A small shaft carries belt drive into the reducer of a robot's wrist. Datum: the outer face of the inner bearing; positions run outward.

- Inner bearing: 5 × 11 × 5, from -5 to 0.
- Reducer's wave generator: bore 6, from 18.8 to 28.5, M3 set screw at 26.5.
- Outer bearing: 5 × 9 × 3, from 29 to 32.
- Belt pulley: bore 5, from 33.5 to 42, M3 set screw at 37.75. Pitch diameter 19.1.
- Cover: inside face at 42.7.
- Torque 0.26 N m, both ways, at about 1500 rpm; the belt pulls sideways with about 54 N.
- The bearings must locate the shaft endwise without being squeezed.
- Food-grade grease, some moisture; fits must stay free of rust and coating.
- Assembly: the wave generator goes on from the outer end.

Make 100 a year.

The bores dictate three steps: 4.99 mm at each end and 5.99 mm between. The middle step's shoulders face the two inner rings. One sits at 0 and the other at 28.8, which leaves 0.2 mm of end play, so the bearings locate the shaft but are never squeezed.

The belt's pull acts 7.25 mm outside the middle of the outer bearing. That bends the 5 mm end with 54 × 7.25 = 390 N mm, or 32 MPa, which is low even for reversing load.

I choose 303 stainless because it turns well and needs no coating on its fits. The shaft is turned from bar against a centre, then the short end in a collet. Two flats, each 0.5 mm deep and 5 mm long, take the set screws, so torque does not rest on friction alone and burrs cannot jam the bores. The outer end stops at 42 mm, 0.7 short of the cover.

The model, in OpenSCAD:

```openscad
// Pitch shaft. From the belt's pulley through the wave generator into the inner bearing; z runs outward, and the brief's datum is at z = 23

$fn = 96;

SLIP = 0.02;
FLOAT = 0.2;  // end play of the shaft
// strain wave component set
CUP14_LOW = -18.5;
CUP14_TOP = 10;
CUP14_SHAFT = 6;
FLAT = 0.5;  // depth of the flats for set screws
RACE_685 = [5, 11, 5];
WRIST_PULLEY = 60.75;
J5_SEAT = 41.5;
J5_TIP = 52;

J5_BOSS = J5_SEAT + CUP14_LOW;  // the outer face of the inner bearing

thin = RACE_685[0] / 2 - SLIP / 4;
thick = CUP14_SHAFT / 2 - SLIP / 4;
end = WRIST_PULLEY + 4.25;
start = J5_BOSS - RACE_685[2] + 0.5;
chamfer = 0.3;
eps = 0.01;

// A flat on the +X side of a shaft, for a set screw.
module flat(d, z0, z1) {
    translate([d / 2 - FLAT, -d / 2, z0])
        cube([FLAT + eps, d, z1 - z0]);
}

difference() {
    rotate_extrude()
        polygon([
            [0, start],
            [thin - chamfer, start],
            [thin, start + chamfer],
            [thin, J5_BOSS],
            [thick, J5_BOSS],
            [thick, J5_TIP - FLOAT],
            [thin, J5_TIP - FLOAT],
            [thin, end - chamfer],
            [thin - chamfer, end],
            [0, end]
        ]);
    flat(2 * thin, WRIST_PULLEY - 2.5, WRIST_PULLEY + 2.5);
    flat(2 * thick, J5_SEAT + CUP14_TOP - 5.5, J5_SEAT + CUP14_TOP - 0.5);
}
```
